The underside of our centrifuge rotor has six open pockets between radius 90 and 138 mm. They drag air and collect wash water, so they need closing.

Taking the bench plane as zero, the underside is a flat ring at height 0.8 from 146 to 186 mm diameter, blended at R8 into a cone that rises outwards at 27°. At the cone's outer end is a groove 2.1 mm wide, about 288 mm across at the cone, behind a lip with a 285.7 mm opening. The full rotor, 12 kg, stands on this part. It spins at 16,000 rpm, is washed, and is autoclaved at 121 °C. 500 a year.

The shape is a shallow dish, which suits spinning at 500 a year: formed soft over a mandrel, trimmed, hardened to T6 and anodised.

Its own rotation sets the stress: 2,700 × (0.143 × 1,676)² ≈ 155 MPa for a free ring of the rim's size, against roughly 275 MPa yield for 6061-T6. That stress doesn't depend on thickness, so the sheet can be thin, and 0.8 mm fills the step down to the bench plane.

The inside follows the flat ring, the R8 blend and the 27° cone, so it lies against the lands around every pocket. The 154 mm centre hole leaves 13 mm of overlap inside the pockets. The rim measures 286.7 mm over its lower corner, 0.5 mm a side more than the lip's opening. It flexes past the lip and snaps into the groove, and a bed of silicone seals it.

CAD program (build123d, mm):

```python
"""Cover."""

from math import cos, radians, sin, tan
from build123d import *

FOOT_OD = 186
FOOT_FILLET = 8
FOOT_SLOPE = 27
COVER_D = 286
COVER_HOLE = 154
COVER_T = 0.8


def run(rise, angle):
    return rise * tan(radians(angle))


def outline(corners):
    """A face through corners (u, v) or (u, v, fillet radius)."""
    with BuildSketch() as sketch:
        with BuildLine():
            FilletPolyline([c[:2] for c in corners], radius=[c[2] if len(c) > 2 else 0 for c in corners], close=True)
        make_face()
    return sketch.sketch


def underside(r, below=0):
    """The point at that radius on the cone of the rotor's underside, or square to it and that far below."""
    return r + below * sin(radians(FOOT_SLOPE)), COVER_T + run(r - FOOT_OD / 2, FOOT_SLOPE) - below * cos(radians(FOOT_SLOPE))


def cover_inside():
    return [(COVER_HOLE / 2, COVER_T), (FOOT_OD / 2, COVER_T, FOOT_FILLET), underside(COVER_D / 2)]


with BuildPart() as cover:
    with BuildSketch(Plane.XZ):
        add(outline([*cover_inside(), underside(COVER_D / 2, COVER_T), (FOOT_OD / 2 + run(COVER_T, FOOT_SLOPE / 2), 0, FOOT_FILLET + COVER_T), (COVER_HOLE / 2, 0)]))
    revolve(axis=Axis.Z)

result = cover.part
```
